The gear that drives a servo's output wheel sees the highest tooth load in the train. It turns freely on a fixed 2 mm hardened pin. Heights are from its lower end.

- Output wheel: 33 teeth, module 0.5, 20°, shift −0.4, axis 10.75 mm away, from height 0.05 to 5.05.
- The output shaft, 6.7 mm across, continues above that wheel.
- Driver: 10 teeth, module 0.4, shift +0.4, axis 9 mm away on the opposite side, present from height 3.2 to 7.85.
- Upper thrust face: a 6 mm bush at height 7.5, in a plastic boss 8.4 mm across that starts at 7.7.
- Lower thrust face: the end of another gear's pinion, 3.8 mm across, at height −0.05. It turns on the same pin and can itself sink 0.05 mm.
- Reductions: 3.5:1 in, 3.3:1 out.
- Worst torque 1.16 N·m, rarely; 560 rpm.
- Greased, indoors; 30,000 a year.

1.16 N·m on a pinion of 2.5 mm pitch radius is 464 N at the teeth. That calls for case-hardened steel, a long face and rounded roots. The pinion has 10 teeth of module 0.5 over 5.4 mm, so it covers the output wheel's whole 5 mm. A +0.4 shift leaves 1.07 mm of steel under its roots, which are filleted at 0.19 mm.

The 35-tooth wheel sits on top, above the output wheel, with a 2.3 mm face. Its tips are 14.4 mm across and clear the output shaft by 10.75 − 7.2 − 3.35 = 0.2 mm.

The pinion runs straight into the larger wheel, so a hob would have no run-out. The gear is therefore metal injection moulded in one piece of 16MnCr5, reamed to 2.02 mm and hardened. A recess 9 mm across and 0.3 mm deep in the top face takes the bush and leaves 0.1 mm of play above, so the wheel keeps its full face under the low boss. With the 0.05 + 0.05 mm below, the end play is 0.2 mm.

The part in build123d (millimetres):

```python
"""Third gear. Pinion and wheel in one piece; the recess takes the cover's bush."""

import math
from collections import namedtuple
from build123d import *

FLOOR = 0.8
LEAD_IN = 0.3
polar = lambda r, degrees: (r * math.cos(math.radians(degrees)), r * math.sin(math.radians(degrees)))
Gear = namedtuple("Gear", "module teeth shift pressure backlash addendum dedendum fillet", defaults=(20, 0.02, 1, 1.25, 0))
SHIFT = 0.4
SHORT = 0.9
ROOT_FILLET = 0.38  # in modules
WHEEL_3 = Gear(0.4, 35, -SHIFT, addendum=SHORT, fillet=ROOT_FILLET)
PINION_3 = Gear(0.5, 10, SHIFT, fillet=ROOT_FILLET)
tip_r = lambda g: g.module * (g.teeth / 2 + g.addendum + g.shift)
root_r = lambda g: g.module * (g.teeth / 2 - g.dedendum + g.shift)
GEAR_BORE = 2.02  # too small to grind, so it is reamed before hardening, which moves it by microns
BUSH_L = 2
FACE_1, FACE_2, FACE_3, FACE_4 = 1.2, 1.3, 2.3, 5
RECESS_D, RECESS_DEEP = 9, 0.3
GAP = 0.3
THRUST_PLAY, GEAR_GAP = 0.05, 0.4  # under each gear, and between gears that overlap: each pin's gears have 0.2 of end play, and meet a thrust face first
DECK_Z = 3.8
BUSH_Z = DECK_Z + FLOOR
GEAR_1_Z = BUSH_Z + BUSH_L + THRUST_PLAY
GEAR_2_Z = GEAR_1_Z + FACE_1 + GEAR_GAP
GEAR_3_Z = GEAR_2_Z + FACE_2 + GEAR_GAP
OUTPUT_Z = GEAR_3_Z + THRUST_PLAY
WHEEL_3_Z = OUTPUT_Z + FACE_4 + GAP + THRUST_PLAY
GEAR_3_L = WHEEL_3_Z + FACE_3 - GEAR_3_Z


def level(z):
    return Plane.XY.offset(z)


def disc(z, d, *spots):
    """Circles at height z: on the axis, or at the spots."""
    with BuildSketch(level(z)) as s:
        with Locations(*(spots or [(0, 0)])):
            Circle(d / 2)
    return s.sketch


def section(*points):
    """A half section of (radius, z) points, to be revolved."""
    with BuildSketch(Plane.XZ) as s:
        with BuildLine():
            Polyline(*points, close=True)
        make_face()
    return s.sketch


def lead_in(z, d, way=1, size=LEAD_IN, x=0):
    """The cone that chamfers the mouth of a bore at x, which runs from z upward (way 1) or downward (-1)."""
    with BuildPart(mode=Mode.PRIVATE) as p:
        revolve(section((0, z), (d / 2 + size, z), (d / 2, z + way * size), (0, z + way * size)))
    return p.part.moved(Pos(x, 0))


def teeth(g, z=0, tip=None, root=None):
    """The outline of involute teeth at height z, with a tooth on +x."""
    pressure = math.radians(g.pressure)
    pitch_r = g.module * g.teeth / 2
    base, tip, root = pitch_r * math.cos(pressure), tip or tip_r(g), root or root_r(g)
    thickness = g.module * (math.pi / 2 + 2 * g.shift * math.tan(pressure)) - g.backlash
    involute = lambda a: math.tan(a) - a
    half = lambda r: math.degrees(thickness / 2 / pitch_r + involute(pressure) - involute(math.acos(min(base / r, 1))))
    rho = g.fillet * g.module
    toe = math.sqrt((root + rho) ** 2 - rho**2)  # where the fillet meets the flank
    foot = max(base, toe)
    heel = half(foot) + math.degrees(math.asin(rho / (root + rho)))  # and where it meets the root circle
    flank, step = (foot, (foot + tip) / 2, tip), 360 / g.teeth
    edges = []
    for a in (k * step for k in range(g.teeth)):
        for side in (-1, 1):
            edges.append(Edge.make_three_point_arc(*(polar(r, a + side * half(r)) for r in flank)))
            if foot > toe:
                edges.append(Edge.make_line(*(polar(r, a + side * half(foot)) for r in (toe, foot))))
            if rho:
                edges.append(Edge.make_tangent_arc(polar(toe, a + side * half(foot)), polar(-1, a + side * half(foot)), polar(root, a + side * heel)))
        edges.append(Edge.make_three_point_arc(*(polar(tip, a + k * half(tip)) for k in (-1, 0, 1))))
        edges.append(Edge.make_three_point_arc(*(polar(root, a + t) for t in (heel, step / 2, step - heel))))
    outline = Face(Wire(edges))
    return (outline if outline.normal_at().Z > 0 else -outline).moved(Pos(0, 0, z))


with BuildPart() as p:
    extrude(teeth(PINION_3), GEAR_3_L - FACE_3)
    extrude(teeth(WHEEL_3, GEAR_3_L - FACE_3), FACE_3)
    extrude(disc(GEAR_3_L, RECESS_D), -RECESS_DEEP, mode=Mode.SUBTRACT)
    extrude(disc(0, GEAR_BORE), GEAR_3_L, mode=Mode.SUBTRACT)
    add(lead_in(0, GEAR_BORE), mode=Mode.SUBTRACT)

result = p.part
```
